A rocker swings on a fixed pin at the side of a warehouse carrier. Something has to keep it from sliding off the pin's free end, and to come off quickly when a fitter draws the rocker.

- Pin: 30 mm across, with an M10 thread 18 mm deep in its end face.
- The rocker's outer bush has a flange of 42 mm with a 30 mm bore. It ends 0.2 mm short of the pin's end face, and this play must remain.
- Outward pull up to 2 kN when the wheels scrub in a turn; the rocker swings 2.5 degrees each way.
- From the pin's end to the cover's skirt there are 16 mm.
- Damp floors, no greasing.
- Two for each carrier, 1,000 a year.

A plain disc clamped on the pin's end does this with one screw. It bears on the pin and not on the bush, so the 0.2 mm of play stays whatever the tightening torque.

At 38 mm across it overlaps the bush's flange by 4 mm all round. That ring has 427 mm², so 2 kN presses on it with 4.7 MPa. The M10 screw is countersunk and ends flush, so the whole stop takes 10 mm of the 16 available. The thickness comes from the countersink: a 22.4 mm cone down to an 11 mm hole is 5.7 mm deep, and 4.3 mm of steel remains under it.

I chose stainless steel 1.4301, turned from bar and left bare. Blackened C45 would miss the brief: blackening keeps off the damp only while it is oiled, and nothing is greased here. The face that rubs would rust and wear the bush's flange.

The part in CadQuery (millimetres):

```python
"""Stop disc. Keeps a rocker on its pivot. Stainless steel 1.4301, turned and left bare."""

import cadquery as cq

CLEARANCE = {3: 3.4, 4: 4.5, 5: 5.5, 6: 6.6, 8: 9, 10: 11, 12: 13.5}
SINK = {4: 9, 5: 11.2, 6: 13.5, 8: 18, 10: 22.4}  # countersinks for ISO 10642 heads
STOP_DISC = (38, 10)

disc = (
    cq.Workplane("XY")
    .circle(STOP_DISC[0] / 2)
    .extrude(STOP_DISC[1])
    .faces(">Z")
    .workplane()
    .cskHole(CLEARANCE[10], SINK[10], 90)
)

result = disc
```
